Four of these tie the foam hull of a toy quadcopter to its arms, and must let it go again by hand for repairs. The seat below is a flat-topped saddle 6.8 mm wide, taken here as zero height. On each side of it a wing has a slot 7 mm long, whose edges lie 3.4 and 5.2 mm from the middle and whose underside is at −7.2 mm. Above, a foam pillar 25 mm wide comes down to +1.2 mm, with a blind hole 7.6 mm across and 7 mm deep. The foam's holes may be off by up to 0.8 mm. A bad landing presses about 10 N down on each. Production is 240,000 a year.

Foam can't hold a snap, so the lasting joint goes there and the loose one goes to the plastic below: glue above, two prongs beneath. ABS suits both.

A plate of 12 × 17 × 1.2 mm spreads the load on the pillar. Its hollow 6 mm spigot floats in the foam's hole until the glue sets, which takes up the hull's errors. It moves freely by 0.4 mm, until the fillet at its root meets the hole's edge; from there to the full 0.8 mm it dents that edge, which is soft enough to yield.

The prongs are 0.95 mm thick and 4.6 mm wide, and hook outward by 0.55 mm. Going through the slot they bend by 0.45 mm over 7.3 mm, a strain of 1.5 × 0.95 × 0.45 / 7.3² = 1.2 percent, which ABS bears repeatedly. The barbs' upper faces are square, so a pull doesn't release them; pinching the tips together does. They are 2.4 mm narrower than the slots are long, which leaves the mount some float along the arm. A window in the plate above each barb lets the mould form it without a slide.

CAD program (FreeCAD, mm):

```python
"""Hull mount. Glued on a foam pillar. Its two prongs snap through the sleeve's slots, which leave them 1.2 each way along the arm; pinched, they let the hull go.
Heights are from the craft's floor: the top of the sleeve, which is the brief's saddle and its zero, lies at z = 70. The arm runs along x."""

import math
import FreeCAD as App
import Part
from FreeCAD import Vector

WALL, DRAFT, ROOT = 1.2, 1, 0.4                 # of the mouldings: wall, draft and inside radius
SLEEVE_TOP = 70
WING_Z = 62.8
PRONG_W = 4.6
PRONG_T = 0.95
PRONG_V = 5.1
PRONG_BARB = 0.55
PRONG_HEAD = 1.6
PRONG_PLAY = 0.1
MOUNT_L = 12
MOUNT_W = 17
SPIGOT_D = 6
SPIGOT_H = 6
PILLAR_Z = SLEEVE_TOP + WALL


def tan(degrees):
    return math.tan(math.radians(degrees))


def pin(d, z0, z1, draft):
    """An upright pin, d across at z0, that narrows toward z1."""
    h = abs(z1 - z0)
    return Part.makeCone(d / 2, d / 2 - h * tan(draft), h, Vector(0, 0, z0), Vector(0, 0, math.copysign(1, z1 - z0)))


def barb_windows():
    """The mould reaches each barb through the mount's plate."""
    windows = []
    z0 = WING_Z - PRONG_PLAY
    for side in (1, -1):
        v = side * (PRONG_V + WALL / 2)
        sections = []
        for z in (z0, PILLAR_Z):
            grow = (z - z0) * tan(0.55)
            x, y = (PRONG_W + 0.4) / 2 + grow, WALL / 2 + grow
            corners = [Vector(-x, v - y, z), Vector(x, v - y, z), Vector(x, v + y, z), Vector(-x, v + y, z)]
            sections.append(Part.makePolygon(corners + corners[:1]))
        windows.append(Part.makeLoft(sections, True, True))
    return windows


hook, back = WING_Z - PRONG_PLAY, PRONG_V - PRONG_T

plate = Part.makeBox(MOUNT_L, MOUNT_W, WALL, Vector(-MOUNT_L / 2, -MOUNT_W / 2, SLEEVE_TOP))
plate = plate.makeFillet(3, [e for e in plate.Edges if abs(e.Length - WALL) < 1e-6])
mount = plate.fuse(pin(SPIGOT_D, PILLAR_Z, PILLAR_Z + SPIGOT_H, DRAFT)).removeSplitter()
root = [e for e in mount.Edges if len(e.Vertexes) == 1 and abs(e.CenterOfMass.z - PILLAR_Z) < 1e-6]
mount = mount.makeFillet(ROOT, root)
mount = mount.cut(pin(SPIGOT_D - 2.1, PILLAR_Z + SPIGOT_H, PILLAR_Z, DRAFT))

prongs = []
for side in (1, -1):
    outline = [(back - 0.15, SLEEVE_TOP), (back, hook - PRONG_HEAD), (PRONG_V - 0.2, hook - PRONG_HEAD), (PRONG_V + PRONG_BARB, hook - 0.3), (PRONG_V + PRONG_BARB, hook), (PRONG_V, hook), (PRONG_V, SLEEVE_TOP)]
    ends = [[Vector(end * (PRONG_W / 2 + (z - hook) * tan(0.55)), side * v, z) for v, z in outline] for end in (1, -1)]
    prongs.append(Part.makeLoft([Part.makePolygon(end + end[:1]) for end in ends], True, True))
mount = mount.multiFuse(prongs).removeSplitter()

for window in barb_windows():
    mount = mount.cut(window)

result = mount.removeSplitter()
Part.show(result)
```
